Current reaches the live specimen table of a vacuum coater through this part, at up to 2.3 kV and 50 mA. It sits on the table's M20 threaded stalk, between a PTFE washer (44 mm outside, 26 bore) and a disc spring (40 x 20.4 mm) that presses with 880 N through its outer rim. A cable core comes up parallel to the stalk, 26 mm from its axis, and is soldered on there. An earthed cover surrounds the joint, with walls 40 mm from the axis on the cable's side and 26 mm on the opposite side; keep 5 mm of air to both. The PTFE must not be cut or squeezed out by the spring. The place is dry and at air pressure, and 200 are needed each year.

Spring and cable can share one piece: a washer with a soldering ear. Brass conducts, solders well and is stiff enough, so I take C260, laser cut and tinned.

The spring's rim alone would bear on the PTFE along a line. A disc 41 mm across and 2 mm thick spreads the 880 N over the ring between the washer's bore and its own edge, about 750 mm2, or 1.2 MPa on average. Its 20.4 mm hole passes the M20 thread.

The ear is 7 mm wide, with a 2 mm eye 26 mm from the axis, straight above the cable, so the core needs no bend. Radii of 3 mm join it to the disc. The ear ends at 29.5 mm, 10.5 from the cover's wall; on the other side the disc keeps 5.5 mm.

CAD program (build123d, mm):

```python
"""Table tag. Spreads the disc spring's load over the table washer."""

from collections import namedtuple
from build123d import *

WIDTH = 520
STALK_D = 20
TABLE_TAG_T = 2
TABLE_TAG_EYE = 26
Disc = namedtuple("Disc", "outside bore thick height")  # a DIN 2093 disc spring, at its fitted height
TABLE_DISC = Disc(40, 20.4, 1, 1.65)
DOWN = (Align.CENTER, Align.CENTER, Align.MAX)


def holes(places, diameter, depth=None, on=Plane.XY):
    """Holes into the face "on" of the piece being built; right through it if they have no depth."""
    with Locations(*[on.location * Pos(*p) for p in places]):
        Cylinder(diameter / 2, depth or 4 * WIDTH, align=DOWN if depth else Align.CENTER, mode=Mode.SUBTRACT)


with BuildPart() as part:
    with BuildSketch() as plan:
        Circle(TABLE_DISC.outside / 2 + 0.5)
        SlotCenterPoint((0, TABLE_TAG_EYE / 2), (0, TABLE_TAG_EYE), 7)
        fillet(plan.vertices().filter_by(lambda v: 10 < v.Y < TABLE_TAG_EYE - 2), 3)
    extrude(amount=TABLE_TAG_T)
    holes([(0, 0)], STALK_D + 0.4)
    holes([(0, TABLE_TAG_EYE)], 2)

result = part.part
```
